This plate carries the electrical and pumping data of a workshop vacuum pump.

- It goes on the front of the filter housing, on a flat, powder-coated cast face 91 mm wide and 174 mm high.
- The wall behind that face is 5 mm thick and holds a vacuum of up to 80 kPa, so it may not be drilled.
- Room for eight lines of up to 30 characters, 3 mm high.
- The filter beside it is blown out every week, so the plate meets wood dust, compressed air and wiping rags. It bears no load.
- Burrs have to come off in our barrel, which takes parts up to about 300 mm. Nobody files edges by hand.
- Quantity: 2,000 a year.

Since the wall must stay airtight, the plate has no holes and is glued on. It weighs only 70 × 42 × 0.5 mm³ × 2.7 g/cm³ = 4 g and has 29 cm² of back for the adhesive.

Eight lines at 4.5 mm spacing take 36 mm, and 30 characters of about 2.1 mm take 63 mm. A plate of 70 × 42 mm holds that with a margin and leaves about 10 mm of the housing's face on either side. The lettering is still to be added.

It is cut by laser from 0.5 mm aluminium 5052 sheet. A plain outline at 2,000 a year doesn't call for a blanking tool. The corners are rounded to 3 mm, because a sharp corner is where a rag would catch and start to peel the plate off. The barrel takes off the burr, and a 10 µm anodised layer then protects the face from wiping.

The part in build123d (millimetres):

```python
"""Rating plate."""

from build123d import *

DRAFT = 1
PLATE = (70, 42)
PLATE_T = 0.5


def drafted(outline, z0, z1, draft=DRAFT):
    """The outline at z0, narrowing toward z1."""
    with BuildPart() as block:
        extrude(outline, amount=abs(z1 - z0), taper=draft)
        if z1 < z0:
            mirror(about=Plane.XY, mode=Mode.REPLACE)
    return Pos(0, 0, z0) * block.part


size = PLATE
radius = 3
z0 = 0
z1 = PLATE_T
at = (0, 0)
draft = 0

with BuildSketch() as outline, Locations(at):
    RectangleRounded(*size, radius) if radius else Rectangle(*size)

result = drafted(outline.sketch, z0, z1, draft)
```
